Please design the gasket under a small service lid on a robot's elbow housing. The housing has a window of 40 x 34 mm with 8 mm corner radii. Round it runs a recess 1 mm deep, whose outer edge is 50 x 44 mm with 13 mm radii, on the same centre. The lid is a flat metal plate, pulled down onto the housing's face by four M4 screws outside the recess, so the closed gap is always 1 mm. The joint must keep dust and splashing water out (IP54), on a painted casting indoors, and stay tight after the lid has been opened for service. We fit one per arm, 1,500 a year.

The lid closes metal to metal, so the seal only has to fill a fixed 1 mm gap with some pressure left. I use closed-cell EPDM foam, 1.5 mm thick: it is squeezed by a third, which soft foam follows round paint and small steps without bowing the lid. A hard flat gasket would need a much closer thickness.

The ring is 49.2 x 43.2 mm outside and 40.8 x 34.8 mm inside. That leaves 0.4 mm to the recess's wall and to the window's edge, so it drops in easily and isn't pinched under the lid or pushed into the opening. The band is 4.2 mm wide all round. It is a flat shape with one thickness, so a steel-rule die cuts it from sheet in one stroke.

The part in FreeCAD (millimetres):

```python
"""Elbow lid seal, drawn unsqueezed.

The origin is the lid's centre, on the housing's face; the centre of window and recess lies at y = -3, and the recess's floor at z = -1.
"""

import FreeCAD as App
import Part
from FreeCAD import Vector

FOAM = 1.5
GASKET = 1
REBATE = 5  # round a window, for the seal of a flat lid
LID_WINDOW = (40, 34, 8, (0, -3))


def oblong(width, height, radius, at=(0, 0)):
    x, y = at
    corner = Vector(x - width / 2, y - height / 2, -GASKET)
    block = Part.makeBox(width, height, FOAM, corner)
    upright = [e for e in block.Edges if e.BoundBox.ZLength > FOAM / 2]
    return block.makeFillet(radius, upright)


def round_window(window, margin):
    width, height, radius, at = window
    return oblong(width + 2 * margin, height + 2 * margin, radius + margin, at)


window = LID_WINDOW

seal = round_window(window, REBATE - 0.4).cut(round_window(window, 0.4))

result = seal
Part.show(result)
```
